- The soft end of a prosthetic thumb, which pinches cards, keys and cups against the fingers.
- It sits on the end of a rigid nylon thumb, whose face is 18.6 mm wide and 17 mm high and nearly oval (a superellipse of exponent 2.4). The outsides should meet flush.
- From the middle of that face stands a peg, 7 mm wide, 5 mm high and 10 mm long, with corners of 1.8 mm radius.
- Pinch force is up to 20 N at the tip, in any direction.
- It must not turn or come off in use, yet the clinic should change a worn one by hand, without adhesive.
- Reach: up to 24 mm beyond the face.
- -10 to 60 °C, skin grease, rain. 60 a year.

Grip and easy replacement both ask for an elastic cap that holds by its own stretch. Silicone stays soft over the whole temperature range, and a small press mould with one core is enough for this shape.

The tip is 20 mm long. It starts at 18.6 x 17 mm, flush with the thumb, and ends in a dome 8 mm deep.

Stretch on the plain peg of 7 x 5 mm isn't enough for 20 N in any direction: with a pocket 0.4 mm smaller on every side, silicone of 40 Shore A (1.7 MPa) presses that peg with about 0.16 MPa on 210 mm², or 33 N, so at a wet or greasy friction of 0.3 the tip slides off at about 10 N. And 20 N across the pad, 8.5 mm off the axis, twist the tip with 170 N mm, of which so small a peg in soft rubber holds roughly half. The thumb's designer is therefore asked for a peg of 14 x 6 mm, again 10 mm long and with corners of 1.8 mm radius, whose last 3 mm are 10 mm high: a head with a square shoulder that the rubber snaps behind. Thumb and tip must change together, as this tip is loose on the small peg.

The pocket is 0.4 mm smaller than the new peg on every side: 13.2 x 5.2 mm, and 13.2 x 9.2 mm round the head, where the rubber is still about 1.9 mm thick at the corners. Against turning, the hold grows with the square of the peg's width, so it is four times as much, or about 340 N mm. Against a pull of 20 N, friction gives only 7 N (0.06 MPa on 390 mm², times 0.3), and the head bears the other 13 N. To slip over the head, the rubber must stretch by a third, which takes about 0.15 MPa on the head's 135 mm², or 20 N outwards. Even a shoulder sloped at 45° would turn no more than the 13 N outwards, and a square one turns less.

The clinic wets the pocket with alcohol and pushes the tip on by hand; a worn one is peeled off from its edge. The same stretch frees the tip from the mould's core.

The pocket is as deep as the peg is long, 10 mm, so another 10 mm of solid silicone lie in front of it. That is where the thumb presses, and it gives way round a key or a cup's rim.

CAD program (CadQuery, mm):

```python
"""Thumb tip."""

import math
import cadquery as cq

TIP_DOME = 8
TIP_GRIP = 0.4
PEG, PEG_HEAD = (14, 6, 10), (10, 3)  # the thumb's peg: width, height, length; the head at its end: height, length
THUMB_TIP_ROWS = [(0, -9.3, 9.3, -8.5, 8.5, 2.4), (10, -9.3, 9.3, -8.3, 8.8, 2.3), (20, -9, 9, -7.5, 8.8, 2.2)]


def blend(rows, x):
    """The row at x, on curves that pass through the given rows and never overshoot them."""
    k = max([0, *(i for i, r in enumerate(rows[:-1]) if r[0] <= x)])
    rate = lambda i, j: (rows[i + 1][j] - rows[i][j]) / (rows[i + 1][0] - rows[i][0])

    def slope(i, j):
        p, q = rate(max(i - 1, 0), j), rate(min(i, len(rows) - 2), j)
        return 2 * p * q / (p + q) if p * q > 0 else 0

    a, b = rows[k], rows[k + 1]
    h = b[0] - a[0]
    t = min(max((x - a[0]) / h, 0), 1)
    return (x, *((1 + 2 * t) * (1 - t) ** 2 * a[j] + t * (1 - t) ** 2 * h * slope(k, j) + t * t * (3 - 2 * t) * b[j] + t * t * (t - 1) * h * slope(k + 1, j) for j in range(1, len(a))))


def on_row(row, angle, shrink=1):
    """The point of a section at an angle from +Y toward +Z."""
    c, s = math.cos(math.radians(angle)), math.sin(math.radians(angle))
    r = (abs(c) ** row[5] + abs(s) ** row[5]) ** (-1 / row[5])
    y, z = (row[1] + row[2]) / 2, (row[3] + row[4]) / 2
    return cq.Vector(row[0], y + r * c * shrink * (row[2] - row[1]) / 2, z + r * s * shrink * (row[4] - row[3]) / 2)


def ring(point, count=32):
    """A closed curve through point(angle); it starts near -Z."""
    points = [point((275 + 360 * k / count) % 360) for k in range(count)]
    return cq.Wire.assembleEdges([cq.Edge.makeSpline(points, periodic=True, parameters=list(range(count + 1)))])


DOME = (0, 14, 28, 42, 55, 66, 76, 83)


def body(rows, end=0, step=6):
    """A smooth solid along X through rows. end: depth of a dome."""
    a, b = rows[0][0], rows[-1][0] - end
    count = min(max(round((b - a) / step), 3), 24)
    stations = [(a + (b - a) * k / count, 0) for k in range(count + 1)]
    stations += [(b + end * math.sin(math.radians(t)), t) for t in DOME[1:] if end]
    return cq.Solid.makeLoft([ring(lambda angle: on_row(blend(rows, x), angle, math.cos(math.radians(t)))) for x, t in stations])


def peg(tight=0, start=-1):
    """The peg under a soft tip, flattened against turning, and the head that the rubber snaps behind."""
    (wide, high, length), (head_high, head_length) = PEG, PEG_HEAD
    shaft = (
        cq.Workplane("YZ", origin=(start, 0, 0))
        .rect(wide - 2 * tight, high - 2 * tight)
        .extrude(length - start)
        .edges("|X")
        .fillet(1.8)
    )
    head = (
        cq.Workplane("YZ", origin=(length - head_length, 0, 0))
        .rect(wide - 2 * tight, head_high - 2 * tight)
        .extrude(head_length)
        .edges("|X")
        .fillet(1.8)
    )
    return shaft.union(head)


result = cq.Workplane(obj=body(THUMB_TIP_ROWS, end=TIP_DOME)).cut(peg(TIP_GRIP))
```
